When the cover of an RF unit comes off, an interlock must stay open whatever touches it: a finger, or the bench on which the open unit is set down. The switch is worked by a striker on the cover, a 6 mm round pin. Your part guards the way to the switch's button so that only the striker gets there.

Heights are from the shut cover's outer face. The striker stands square to the cover and ends at 22 mm, where it holds the button pressed. The switch's body begins at 22.8 mm. With the cover off, the unit's open rim is at 2 mm. Switch and guard share a flat partition wall, and the striker's axis runs 5.15 mm off that wall. The wall has two M3 threads at 13 mm height, 9 mm to each side of the striker.

The cover may sit up to 0.5 mm out of place sideways. Loads are a push by hand. 400 a year.

The guard is a short tunnel. I saw 28 mm from 12 mm square aluminium bar, 6061-T6, and drill three holes; nothing else needs machining.

The tunnel is 7.5 mm across and 12 mm long. It leaves the 6 mm striker 0.75 mm all round, more than the cover's 0.5 mm of error, and a fingertip does not go in. Its axis is 5.15 mm from the wall, in line with the striker, which leaves 1.4 mm of metal on the wall's side and 3.1 mm on the other.

Centred on the threads, the block reaches from 7 to 19 mm. Its mouth lies 5 mm inside the open rim, so a flat bench never touches it, and its far end stays 3.8 mm clear of the switch's body. The striker comes out 3 mm beyond it to press the button.

Two 3.4 mm holes, 18 mm apart, take the screws, with 3.5 mm of metal between each and the tunnel. The block is tumbled to take off burrs that could catch the striker.

The part in build123d (millimetres):

```python
"""Switch shroud.

z = 0 is the face on the wall; y runs away from the cover, with y = 0 at 13 mm height, so the mouth is at y = -6.
"""

from build123d import *

CLEAR = {3: 3.4, 4: 4.5, 6: 6.6}
SWITCH_T = 10.3
SHROUD = 12
SHROUD_L = 28
SHROUD_BORE = 7.5
SHROUD_HOLES = 18
RIGHT = (1, 0, 0)
FRONT = (0, -1, 0)
BACK = (0, 1, 0)
ON, UNDER = (Align.CENTER, Align.CENTER, Align.MIN), (Align.CENTER, Align.CENTER, Align.MAX)


def seats(way, points):
    """Places whose z axis points out of the work."""
    return [Plane(p, x_dir=BACK if way[0] else RIGHT, z_dir=way).location for p in points]


def pair(spacing, z=0):
    return [Pos(i * spacing / 2, 0, z) for i in (-1, 1)]


def holes(places, d, depth):
    with Locations(*places):
        Cylinder(d / 2, depth, align=UNDER, mode=Mode.SUBTRACT)


SHROUD_MOUTH = seats(FRONT, [(0, -SHROUD / 2, SWITCH_T / 2)])

with BuildPart() as p:
    Box(SHROUD_L, SHROUD, SHROUD, align=ON)
    holes(SHROUD_MOUTH, SHROUD_BORE, SHROUD)
    holes(pair(SHROUD_HOLES, SHROUD), CLEAR[3], SHROUD)

result = p.part
```
